Holds a robot's thumb and its actuator, and swings them across the palm. Datum: the swing shaft's axis, at the face of its servo.

- Shaft: 7 mm, two flats 4.6 apart, from 1 to 10 above the datum; M3 thread in its end. Peak 1.2 N m.
- Thumb knuckle: 33 out from the axis and 44 below. The thumb's line leans 12°, its upper end toward the shaft.
- Along that line, measured up from the knuckle: an actuator 12 × 14 mm from 13 to 54, with a metal strip 4 × 9 mm on its shaft side, which ends at 52 and carries the thumb's knuckle. One M3 screw at 22, from the shaft side, clamps both.
- The actuator's lead leaves at its upper end.
- Swing 0 to 100°; fingertip force about 9 N.
- 200 a year, same part for both hands.

Actuator and strip slide in from the knuckle end, so the base is a sleeve round them with an arm to the shaft. The pocket is 16.3 × 14.6 mm. The wall toward the shaft is 3 mm; the others start at 2.2 mm at the mouth and swell to about 4 mm midway, where the thumb gets handled. The far end is closed but for a 5 mm hole for the lead.

A plain pocket wouldn't keep the strip square: it would leave 2.8 mm free on either side, so a hard push from the side could turn strip and thumb about 5° round the clamping screw. So the wall toward the shaft has a rib on each side of the strip, 2.6 mm wide and 3.5 high, over the pocket's whole length. That leaves the strip a channel of 9.4 mm, in which it can turn only about half a degree, and the ribs stay 0.5 mm short of the actuator.

The arm is 14 mm wide and 12 high. It takes the shaft's flats over 9 mm, with 0.1 mm of play, and an M3 screw on top holds it down. At 1.2 N m the flats press at roughly 29 MPa. PA12 stands that, but this seat is where wear will show first.

The clamping screw's head is sunk 1 mm, over 2 mm of wall. A leaning pocket joined to an upright arm would need slides in a mould; printing makes it in one piece. It is symmetrical, so it fits either hand.

The part in CadQuery (millimetres):

```python
"""Thumb base."""

import cadquery as cq

CLEAR = {2: 2.2, 2.5: 2.7, 3: 3.4, 4: 4.5, 5: 5.5, 6: 6.6}
COUNTERBORE = {2: 4.4, 2.5: 5.1, 3: 6.2, 4: 7.8, 5: 9.2, 6: 10.6}


def oblong(on, u0, u1, v0, v1, a, b):
    """A block over u0..u1, v0..v1 of a plane, from depth a to depth b."""
    return (
        cq.Workplane(on)
        .workplane(offset=a)
        .center((u0 + u1) / 2, (v0 + v1) / 2)
        .rect(u1 - u0, v1 - v0)
        .extrude(b - a)
    )


def disc(on, d, u, v, a, b):
    """A cylinder at (u, v) of a plane, from depth a to depth b."""
    return cq.Workplane(on).workplane(offset=a).center(u, v).circle(d / 2).extrude(b - a)


def section(on, z, x, y, r):
    """A rounded outline over -9..x, -y..y of a plane, at depth z."""
    wire = cq.Workplane(on).workplane(offset=z).center((x - 9) / 2, 0).rect(x + 9, 2 * y).val()
    return wire.fillet2D(r, wire.Vertices())


FINGER_SCREW_Z = 22
THUMB_SHAFT = (7, 4.6)  # diameter, and across its two flats
THUMB_KNUCKLE = cq.Location((33, 0, -44), (0, -12, 0))


def two_flats(a, b, play=0):
    d, across = (size + play for size in THUMB_SHAFT)
    top = cq.Plane.XY()
    return disc(top, d, 0, 0, a, b).intersect(oblong(top, -across / 2, across / 2, -d, d, a, b))


top = cq.Plane.XY()
on = cq.Plane(THUMB_KNUCKLE)
side = cq.Plane(on.origin, on.yDir, on.xDir)

sections = [
    section(on, z, x, y, r)
    for z, x, y, r in ((12, 12.5, 9.5, 4), (34, 14, 11.5, 5), (54, 13, 11, 5), (62, 7, 8, 4))
]

result = (
    cq.Workplane(obj=cq.Solid.makeLoft(sections))
    .union(cq.Workplane("XY", origin=(8.5, 0, 1)).slot2D(17 + 14, 14).extrude(12))
    .cut(oblong(on, -2.5, 10.3, -7.3, 7.3, 10, 54.5))
    .cut(oblong(on, -6, 0, -4.7, 4.7, 10, 54.5))  # the strip's channel, between two ribs
    .cut(disc(on, 5, 2, 0, 54, 63))  # the actuator's lead
    .cut(two_flats(1, 10, 0.1))
    .cut(disc(top, CLEAR[3], 0, 0, 10, 13))
    .cut(disc(side, CLEAR[3], 0, FINGER_SCREW_Z, -12, -5))
    .cut(disc(side, COUNTERBORE[3], 0, FINGER_SCREW_Z, -12, -8))
)
```
